- Soft facing for a small gripper jaw that holds hot sprues, up to 80 °C, without marking them.
- It sits on a metal jaw plate 9 mm wide, 20 long and 2.5 thick. Datum: the plate's tip. Two 3.5 mm holes on the centre line, 5 and 15 mm from the tip, are chamfered 0.3 mm on the pad's side and open into recesses 4.5 mm across and 1.5 deep on the far side. Nothing may stand out there.
- An equal jaw faces it. Open, the plates are parallel and 21 mm apart, and a 12 mm sprue must pass between the pads.
- Each jaw can swing inward by up to 22° about a pivot 30 mm behind the tip and 8 mm from the middle between the jaws.
- Sprues are round, 4 to 12 mm, and lie across the jaw. Pressing force is about 12 N.
- Worn pads are changed by hand, without glue.
- 2,400 a year.

Heat, grip and no marks point to silicone. Moulding it forms the pad and its fastenings in one piece.

The pad is 4.2 mm thick, which leaves 21 - 2 × 4.2 = 12.6 mm for a 12 mm sprue. A shallow notch across the face, 5 mm in radius and 0.8 mm deep, lies 4.5 mm from the tip and seats a thin round sprue. The last 1.7 mm toward the tip falls away by 0.4 mm. That slope is 13°, the angle at which the jaws meet, so the tips close flat on each other instead of on an edge.

Two studs go through the plate. Each head tapers from 4.3 to 2.8 mm, which leads it into the 3.5 mm hole. Behind the taper a square shoulder, 0.4 mm wide all round, catches on the recess's floor. The head is 1.5 mm high and ends flush with the plate.

A soft head that is pushed swells and jams in a hole 0.8 mm smaller, so the studs are pulled in instead. Each head is moulded with a tail 2.8 mm thick and 8 mm long. When the head meets the hole, about 6 mm of the tail stands out behind the plate to pull by. It draws the head through from the far side and is then cut off flush.

CAD program (CadQuery, mm):

```python
"""Narrow pad. Back on z = 0, tip at y = 0; the notch seats a round sprue."""

import cadquery as cq

BREAK = 0.3
JAW_TIP = 50
NARROW_W, NARROW_IN, NARROW_OUT = 9, 10.5, 13
STUD_YS = (35, 45)
RECESS_DEPTH = 1.5
STUD_D, STUD_HEAD_D, STUD_TIP_D, STUD_RIM = 3.5, 4.3, 2.8, 0.25  # a cone leads the head in, and its square shoulder holds in the recess
STUD_TAIL = 8  # moulded on each head to pull it through, then cut off flush
NARROW_STUDS = [(0, y) for y in STUD_YS]
PAD_T, PAD_L = 4.2, 19
NOTCH_Y, NOTCH_R, NOTCH_DEPTH = 45.5, 5, 0.8
LAND_L, LAND_DROP = 1.7, 0.4  # the narrow pads' tips lie flat on each other when shut


def turned(points):
    """Solid of revolution about z from its half section (radius, z)."""
    return cq.Workplane("XZ").polyline(points).close().revolve(360, (0, 0), (0, 1))


def stud_neck(length):
    """Half section from the recess's floor to the pad's back, where the hole is chamfered."""
    return [(STUD_D / 2, RECESS_DEPTH), (STUD_D / 2, length - BREAK), (STUD_D / 2 + BREAK, length), (0, length)]


def stud(length):
    return turned([(0, -STUD_TAIL), (STUD_TIP_D / 2, -STUD_TAIL), (STUD_TIP_D / 2, 0), (STUD_HEAD_D / 2, RECESS_DEPTH - STUD_RIM), (STUD_HEAD_D / 2, RECESS_DEPTH), *stud_neck(length)])


length = NARROW_OUT - NARROW_IN
pad = (
    cq.Workplane("YZ")
    .polyline([(-PAD_L, 0), (0, 0), (0, PAD_T - LAND_DROP), (-LAND_L, PAD_T), (-PAD_L, PAD_T)])
    .close()
    .extrude(NARROW_W / 2, both=True)
)
notch = (
    cq.Workplane("YZ")
    .center(NOTCH_Y - JAW_TIP, PAD_T + NOTCH_R - NOTCH_DEPTH)
    .circle(NOTCH_R)
    .extrude(NARROW_W / 2, both=True)
)
result = pad.cut(notch)
for x, y in NARROW_STUDS:
    result = result.union(stud(length).translate((x, y - JAW_TIP, -length)))
```
